- Throws oil from the sump over the timing gears and bearings of a Roots booster, 400 pumps a year.
- It turns at 2,930 rpm on the end face of the lower shaft, which is the datum. The shaft is 35 mm thick there, with a central M10 screw. A 4 mm pin, 12 mm off centre, stands 8 mm out of the face.
- A 40 mm washer under the screw clamps it; the pin also enters this washer.
- Oil stands 65 mm below the shaft's axis. The sight glass shows 12.5 mm above and below that level, and splashing must go on anywhere in this range.
- The cover's wall is 98 mm from the axis.
- Oil up to 90 °C. The only loads are its own spin and the oil's drag.

A flat disc that dips into the oil is enough, so it is laser cut from 3 mm DC01 sheet and tumbled. It runs in oil and needs no coating.

- **Diameter:** 176 mm. The rim dips 88 - 65 = 23 mm at the normal level, and still about 10 mm with oil at the bottom of the glass. About 10 mm remains to the cover's wall.
- **Notches:** eight half-round notches of 16 mm in the rim pick up oil and carry it upward. Their corners are rounded to 2 mm.
- **Centre hole:** 10.2 mm, close on the M10 screw, which centres the disc.
- **Pin hole:** 4.5 mm, 12 mm off centre. The pin turns the disc, so the drive doesn't depend on the screw's clamping alone.

CAD program (CadQuery, mm):

```python
"""Gear end slinger."""

import cadquery as cq

SLINGER_D, SLINGER_T, SLINGER_NOTCHES, SLINGER_NOTCH_D, SLINGER_CORNER = 176, 3, 8, 16, 2
SLINGER_PIN_AT = 12
SLINGER_THREAD = 10
SLINGER_PLAY = 0.2
PIN_CLEAR = 4.5
bore = SLINGER_THREAD + SLINGER_PLAY
pin_hole = PIN_CLEAR

disc = (
    cq.Workplane("XY")
    .circle(SLINGER_D / 2)
    .extrude(SLINGER_T)
    .polarArray(SLINGER_D / 2, 0, 360, SLINGER_NOTCHES)
    .circle(SLINGER_NOTCH_D / 2)
    .cutBlind(SLINGER_T)
    .edges("|Z")
    .fillet(SLINGER_CORNER)
    .pushPoints([(0, 0)])
    .circle(bore / 2)
    .cutBlind(SLINGER_T)
)
if pin_hole:
    disc = disc.pushPoints([(SLINGER_PIN_AT, 0)]).circle(pin_hole / 2).cutBlind(SLINGER_T)

result = disc
```
